- Draws two plastic pipe ports together end to end, under a spray tank, without turning either port.
- Datum: the ports' common axis and the end face of the first port.
- Each port: male thread 36 × 1.5 mm, bore 28 to 30. The first is left-handed and 11.5 mm long, the second right-handed and 10 mm long.
- A flat gasket, 34 mm across, lies between them. The faces stand 1.6 mm apart when tight.
- Pressure: 2.5 bar.
- Tightened and loosened by a wet or gloved hand.
- Spray mix and washing down, 0 to 45 °C.
- 90,000 a year.

Neither port can turn, so the nut works like a turnbuckle: left-handed at its foot and right-handed at its top. One turn closes the ports by 3 mm. Its length is 21.6 mm, which is 10 mm of each thread and the gasket's gap, so it covers the second thread fully and leaves one turn of the first to spare.

The pressure pushes the ports apart with 0.25 × 908 mm² = 227 N. That is little for 10 mm of thread, so plastic is enough. PP-GF30 stands spray mix and takes up hardly any water, so the thread keeps its size.

The body is injection moulded, 42 mm across at its foot, which leaves 3 mm of wall outside the thread. It narrows by 1° so that it leaves the mould. The two threads are chased afterwards, as one core can't unscrew from both hands.

Sixteen ribs bring it to 50 mm across and give a wet hand its grip.

The model, in CadQuery:

```python
"""Union nut. Left-handed at its foot and right-handed at its top, so that it draws two ports onto their gasket.
z = 0 is its foot, 10 mm before the first port's end face, and z points toward the second port."""

import math
import cadquery as cq

PORT_D = 36
PORT_THREAD = 10
GASKET_T = 1.6


def oblong(width, height, radius):
    return cq.Sketch().rect(width, height).vertices().fillet(radius)


bore = PORT_D

length = 2 * PORT_THREAD + GASKET_T
draft = 1
inset = length * math.tan(math.radians(draft))

rib = (
    cq.Workplane("XY")
    .placeSketch(
        oblong(6, 3.4, 0.8),
        oblong(6 - 2 * inset, 3.4 - 2 * inset, 0.8 - inset).moved(cq.Location((0, 0, length))),
    )
    .loft(ruled=True)
)
ribs = (
    cq.Workplane("XY")
    .polarArray(PORT_D / 2 + 4, 0, 360, 16)
    .eachpoint(lambda loc: rib.val().moved(loc))
)

nut = (
    cq.Workplane("XY")
    .circle((PORT_D + 6) / 2)
    .extrude(length, taper=draft)
    .union(ribs)
    .cut(cq.Workplane("XY").circle(bore / 2).extrude(length))
)

result = nut
```
